The rising plate of a robot's lift must show two fixed inductive switches when it reaches either end of its 60 mm stroke.

Datum: the plate's underside, z up; y 0 is the plane that the switches sense, and negative y runs to the lift's centre.
- The switches are 8 mm across and face the plane from y 1.5. With the lift down, their axes lie at z -75 and z -15, x 0.
- The lower switch must change over at the bottom of the stroke, and the upper one at the top.
- The plate has two M4 threads in its underside, at x 0, y -17 and y -27.
- Indoors, dusty, some grease. One per robot, 300 a year.

The two switches are 60 mm apart, exactly the stroke. One edge can therefore serve both. I let the flag hang down to z -75. With the lift down, its lower edge lies on the lower switch's axis. With the lift up, the same edge has reached the upper switch's axis and is leaving it.

Inductive switches respond best to plain steel, so it is 2 mm S235, zinc-plated, laser-cut and bent once. At 20 wide it covers the 8 mm faces with 6 to spare on each side, and sideways play in the lift doesn't matter.

The top turns inward by 34 mm to meet the threads. Two screws in line keep it from twisting, which would change the gap of 1.5. Their 4.5 mm holes leave a little play to set the flag square.

The model, in build123d:

```python
"""Lift flag. It hangs under the lift plate. Its lower edge reaches the lower switch at one end of the stroke, and leaves the upper switch at the other."""

from build123d import *

THIN_T = 2
LIFT_PLATE_Z = 195
FLAG_Y, FLAG_W, FLAG_Z, FLAG_SCREW_Y = 120, 20, 120, (103, 93)
CLEAR = {3: 3.4, 4: 4.5, 5: 5.5, 6: 6.6, 8: 9, 10: 11}
LOW = (Align.CENTER, Align.CENTER, Align.MIN)


def rod(d, z0, z1, mode=Mode.ADD):
    """A cylinder on the z axis, at the current locations."""
    with Locations((0, 0, z0)):
        Cylinder(d / 2, z1 - z0, align=LOW, mode=mode)


def drilled(d, depth):
    rod(d, -depth, 0, Mode.SUBTRACT)


def bent_section(points, t, r):
    """The section of a bent strip: its one face runs through the points, and the metal lies to the left."""
    line = [Vector(*p) for p in points]
    ways = [(b - a).normalized() for a, b in zip(line, line[1:])]
    lefts = [Vector(-w.Y, w.X) for w in ways]
    mitres = [lefts[0], *((a + b) / (1 + a.dot(b)) for a, b in zip(lefts, lefts[1:])), lefts[-1]]
    back = [p + m * t for p, m in zip(line, mitres)]
    with BuildSketch() as section:
        Polygon(*[(p.X, p.Y) for p in line + back[::-1]], align=None)
        for k in range(1, len(line) - 1):
            inner, outer = (back[k], line[k]) if ways[k].dot(lefts[k - 1]) > 0 else (line[k], back[k])
            fillet(section.vertices().sort_by_distance(inner)[0], r)
            fillet(section.vertices().sort_by_distance(outer)[0], r + t)
    return section.sketch


low = FLAG_Z - LIFT_PLATE_Z
with BuildPart() as flag:
    extrude(Plane.YZ * bent_section([(0, low), (0, 0), (FLAG_SCREW_Y[1] - 7 - FLAG_Y, 0)], THIN_T, THIN_T), amount=FLAG_W / 2, both=True)
    with Locations(*[(0, y - FLAG_Y, 0) for y in FLAG_SCREW_Y]):
        drilled(CLEAR[4], THIN_T)

result = flag.part
```
